At each end of a robot track this piece holds two buffers that catch a runaway carriage, and it closes off the track's end. Heights are from the floor, and distances across from the centre line. The beam's end face is 460 mm wide and 50 to 200 mm high, with M20 threads at ±155 mm, 110 high. The buffers sit on M12 studs at ±185 mm, 244 high, and each pushes outwards with up to 22 kN. The ends to be hidden reach 299 mm out on the rack's side, 230 mm on the other, and 293 mm high. People walk past it. 240 a year.

The buffers push 134 mm above the screws, so the piece works as a cantilever. At the screw line, 44,000 x 134/((550 - 44) x 20²/6) gives 175 MPa on average, and more close to the screws. That calls for S355, 20 mm thick. At 15 mm the average would already be 311 MPa.

The outline is laser-cut, 550 x 255 mm. It starts level with the beam's underside and ends at 305 mm, above everything that it has to hide. It is set 32 mm toward the rack, so it reaches 307 mm on that side and 243 on the other.

The two screw holes are 22 mm and the two buffer holes 13.5 mm, all plain clearance holes. Corners have a 12 mm radius and the edges are broken 0.3 mm, as people brush past them.

The part in FreeCAD (millimetres):

```python
"""End plate. X runs across the track from its centre line, with the rack toward -X, and Y is the height from the floor."""

import FreeCAD as App
import Part
from FreeCAD import Vector

CLEAR = {4: 4.5, 5: 5.5, 6: 6.6, 8: 9, 10: 11, 12: 13.5, 16: 17.5, 20: 22}
EDGE_BREAK = 0.3  # x 45 degrees, on the cut edges that a hand meets
END_W, END_H, END_T, END_R, END_OFFSET = 550, 255, 20, 12, -32
END_SCREW_Y, END_SCREW_Z = 155, 110
BEAM_Z = 50
BUFFER_Y = 185
BUFFER_Z = 244
SIDES = (-1, 1)


def break_edges(sheet, t):
    """Chamfers what has been cut so far in a flat piece, t thick, on both its faces."""
    edges = [e for e in sheet.Edges if abs(e.CenterOfMass.z - t / 2) > 0.01]
    return sheet.makeChamfer(EDGE_BREAK, edges)


plate = Part.makeBox(END_W, END_H, END_T, Vector(END_OFFSET - END_W / 2, BEAM_Z, 0))
corners = [e for e in plate.Edges if abs(e.CenterOfMass.z - END_T / 2) < 0.01]
plate = plate.makeFillet(END_R, corners)
plate = break_edges(plate, END_T)

holes = []
for s in SIDES:
    holes.append(Part.makeCylinder(CLEAR[20] / 2, END_T + 2, Vector(s * END_SCREW_Y, END_SCREW_Z, -1)))
    holes.append(Part.makeCylinder(CLEAR[12] / 2, END_T + 2, Vector(s * BUFFER_Y, BUFFER_Z, -1)))
plate = plate.cut(holes)

result = plate
Part.show(result)
```
